Design the lower wing of a small wooden biplane model. It carries the upper wing's struts and the battery holder. Datum: centre line, midway along the struts; x aft, y sideways, mm.

- It lies on a flat fuselage about 40 wide.
- Struts stand at y = ±49, x = 0, on tabs 10.8 long, 2.5 thick and 2.5 deep. Each presses down with up to 13 N.
- Two gear brackets come up through the fuselage at x = -2.7, y = ±11.5. Their tabs are 12.0 long, 2.5 thick and stand 2.0 above the fuselage. A narrow peg on each tab's rear end goes on up into the holder.
- The holder, 32 x 60, sits on top, centred at x = 2.3 and long side across; the tabs must not lift it.
- A lead socket, 12 long and 7.4 wide, sits at y = 56.5 with its mouth at the trailing edge.
- Near the centre line, keep aft of x = -19, where the motor's leads run.
- Overall span up to 190. 1,000 a year, no tooling budget.

The wing is a flat seat for struts, holder and socket, so it is one plate of 2.5 mm MDF, cut by laser without tooling. At 2.5 mm it is thicker than the 2.0 mm that the bracket tabs stand up, so the holder lies flat on the wing.

Each strut pushes up to 13 N down, 29 mm outside the fuselage's edge. That is 377 N mm on a chord of 30.7 mm, or 12 MPa; MDF bears about 30.

The strut slots are 11 x 2.7 mm and the bracket slots 12.2 x 2.7 mm, each with 0.2 mm for glue. The pegs share the brackets' slots, so they need no holes of their own.

The span is 170 mm. The trailing edge is straight at x = 14.5, which gives the socket's mouth a clear edge for its plug. An arrow outline on each side of the leading edge is decoration.

The model, in build123d:

```python
"""Lower wing."""

import math
from build123d import *

T = 2.5                      # every plate; the slots follow it when a batch measures otherwise
PLAY = 0.2                   # glue gap of tabs: twice the laser's scatter
SLOT_W = T + PLAY
SLOT_L = 12.2                # for the brackets' tabs
STRUT_SLOT_L = 11
WIDE_BRIDGE_W = 1.5
STUB = 0.2
LOWER_BRIDGE = (-6.7, 62)    # on the lower wing's leading edge
WING_X = 48.2                # middle of the struts, the origin here, measured from the model's nose
HALF_SPAN = 85
STRUT_Y = 49
CORNER_R = 1
LOWER_ROOTS = (-16.2, -13.6)
LOWER_TIP_X, LOWER_TIP_R, LOWER_REAR = 6.7, 5, 14.5
LOWER_ARROW_X = -27.6
ARROW_Y, ARROW_L, ARROW_W, SHANK_W = 47.7, 7, 9.6, 5.2
BRACKET_Y = 11.5
HOLDER_X = 50.5              # middle of the holder, from the nose too
PEG_W = 2
BRACKET_TAB_X = HOLDER_X + PEG_W / 2 - (SLOT_L - PLAY) / 2   # its rear end carries the peg


def both_sides(x, y):
    return [(x, y), (x, -y)]


def on_rim(sketch, *points):
    """The places on a plate's outline that lie nearest to the points, each with its x along the edge."""
    places = []
    for point in map(Vector, points):
        edge = min(sketch.face().outer_wire().edges(), key=lambda e: e.distance_to(point))
        spot = edge.closest_points(point)[0]
        way = edge.tangent_at(spot)
        places.append(Location(spot, (0, 0, math.degrees(math.atan2(way.Y, way.X)))))
    return places


def arrow(tip_x, roots):
    """A missile on the leading edge, from its inner root round to its outer root."""
    barb_x = tip_x + ARROW_L
    inner, outer = ARROW_Y - SHANK_W / 2, ARROW_Y + SHANK_W / 2
    return [(roots[0], inner), (barb_x, inner), (barb_x, ARROW_Y - ARROW_W / 2), (tip_x, ARROW_Y),
            (barb_x, ARROW_Y + ARROW_W / 2), (barb_x, outer), (roots[1], outer)]


missile = arrow(LOWER_ARROW_X, LOWER_ROOTS)
with BuildPart() as wing:
    with BuildSketch() as plan:
        with BuildLine():
            Polyline((LOWER_ROOTS[0], 0), *missile, (LOWER_TIP_X, HALF_SPAN), (LOWER_REAR, HALF_SPAN), (LOWER_REAR, 0))
            mirror(about=Plane.XZ)
        make_face()
        for corner_x, radius in ((LOWER_TIP_X, LOWER_TIP_R), (LOWER_REAR, CORNER_R)):
            fillet([v for v in plan.vertices() if math.dist((v.X, abs(v.Y)), (corner_x, HALF_SPAN)) < 0.1], radius)
        with Locations(*on_rim(plan, *both_sides(*LOWER_BRIDGE), (LOWER_REAR, 0))):
            Rectangle(WIDE_BRIDGE_W, 2 * STUB)
        with Locations(*both_sides(0, STRUT_Y)):
            Rectangle(STRUT_SLOT_L, SLOT_W, mode=Mode.SUBTRACT)
        with Locations(*both_sides(BRACKET_TAB_X - WING_X, BRACKET_Y)):  # for the gear brackets
            Rectangle(SLOT_L, SLOT_W, mode=Mode.SUBTRACT)
    extrude(amount=T)

result = wing.part
```
